A water bath's safety thermostat has to feel the water in normal use, but follow the heater if the tank is dry. Design the link between heater, tank floor and thermostat bulb.

Datum is the centre of the tank's underside, which is flat over x ±125, y ±50, with corners of 16 mm radius. The 300 W heater, 170 × 64, is clamped below the centre by M4 studs at (±60, ±20). The bulb, 6 across and 90 long, lies along y at x 116, held by a spring on a stud at (99, 0). Each stud has a weld flange 5.5 across and 1 high. The control sensor occupies x -118 to -106 and must read the water, not the heater. Temperatures reach 180 °C in use and more when dry. We build 3,000 a year.

The link is a flat plate bedded in paste between heater and tank. With water above, its free end stays near the bath's temperature; without water, heat runs along it to the bulb. Aluminium 5052 conducts well and stays sound at these temperatures. The plate is laser cut from 2 mm sheet and deburred so that it lies flat.

It starts level with the heater's edge at x -85, which leaves 21 mm to the control sensor. At the other end it runs on to x 122, over the whole bulb. Its 96 mm width suits the bulb's length. From heater to bulb the resistance is 0.031 / (138 × 0.096 × 0.002) = 1.2 K/W.

The five stud holes are 6.5 mm, to pass over the weld flanges. The 14 mm corners keep the plate on the flat part of the floor. How soon a dry tank trips the thermostat must be tested.

CAD program (FreeCAD, mm):

```python
"""Heat spreader. Its lower face is at z = 0, so the tank's underside, the datum, is at z = 2."""

import FreeCAD as App
import Part
from FreeCAD import Vector

STUD_HOLE = 6.5
HEATER = (170, 64)
PLATE_T = 2
SPREADER_END, SPREADER_W, SPREADER_CORNER = 122, 96, 14
HEATER_STUDS = [(x, y) for x in (-60, 60) for y in (-20, 20)]
CLIP_STUD = (99, 0)


def holes(places, d):
    return [Part.makeCylinder(d / 2, PLATE_T, Vector(x, y, 0)) for x, y in places]


# Lies in paste between tank and heater, and carries the thermostat's bulb: water holds its end at the bath's temperature, and dry it follows the heater
spreader = Part.makeBox(SPREADER_END + HEATER[0] / 2, SPREADER_W, PLATE_T, Vector(-HEATER[0] / 2, -SPREADER_W / 2, 0))
corners = [e for e in spreader.Edges if e.BoundBox.ZLength > PLATE_T / 2]
spreader = spreader.makeFillet(SPREADER_CORNER, corners)
spreader = spreader.cut(holes([*HEATER_STUDS, CLIP_STUD], STUD_HOLE))

result = spreader
Part.show(result)
```
